Each arm has four ball-ended rod joints, so 800 of these are needed a year. A 15.98 mm steel pin goes through the ball, 21 wide, and into a bore of 20 mm, 15 deep and chamfered by 0.5 at its mouth, in a cast boss of iron or aluminium; this part lines that bore. An M8 screw through the pin clamps pin head, ball and boss together with about 16 kN. The ball's middle has to lie 15 mm off the boss's face, and the rod's eye, 38 across and 15 wide, must be free to tilt a little. In work the rod pulls sideways with up to 2.5 kN, in both directions. In a crash that bends the elbow's stop pin, the rear rod, which runs from an iron post to the aluminium rocker, pushes with 14 kN. The pin must come out for service without wearing the casting.

A pin that is drawn and refitted would soon wear an aluminium bore, so the seat is lined with 42CrMo4, turned from bar.

The shank is 20.03 for a press fit and 14 long, 1 mm short of the bore's floor, so the collar always seats first. Pressing in closes the bore by about 0.02. It is therefore turned to 16.03 and ends at 16.01, which leaves the pin 0.03 of play.

The collar does two jobs. Its height is 15 - 21/2 = 4.5, which sets the ball's distance. At 26 across it spreads the clamp: 16 kN on the ring between the two chamfers is about 100 MPa, which cast aluminium bears. Its outer edge is cut back by 2 to give the tilting eye room. Seat and bore are turned in one chucking, so they run true to each other.

The crash is another matter. 14 kN, 15 mm off the boss, makes 210 N m, and the clamp can hold the collar down against 16 x 12.7 = 203 at the very most. The shank must take the rest, and the rocker's aluminium may yield round it. After such a crash the rear rod's bush in the rocker must be checked, and the rocker renewed if the bush is loose or its collar no longer lies flat.

CAD program (CadQuery, mm):

```python
"""Pin bush."""

import cadquery as cq

PRESS = 0.03
PIN_D = 16
BUSH_D, BUSH_COLLAR, BUSH_LENGTH, PIN_STAND = 20, 26, 14, 4.5
BUSH_BORE = PIN_D + 0.03  # it closes by 0.02 as the bush is pressed in, and leaves the pin 0.03 of play

shank = (
    cq.Workplane("XY")
    .circle((BUSH_D + PRESS) / 2)
    .extrude(-BUSH_LENGTH)
    .faces("<Z").edges().chamfer(0.5)
)

collar = (
    cq.Workplane("XY")
    .circle(BUSH_COLLAR / 2)
    .extrude(PIN_STAND)
    .faces("<Z").edges().chamfer(0.3)
    .faces(">Z").edges().chamfer(2)
)

bore_edge = cq.selectors.RadiusNthSelector(0)

result = (
    collar.union(shank)
    .faces(">Z").workplane().hole(BUSH_BORE)
    .faces("<Z").edges(bore_edge).chamfer(0.3)
    .faces(">Z").edges(bore_edge).chamfer(0.5)
)
```
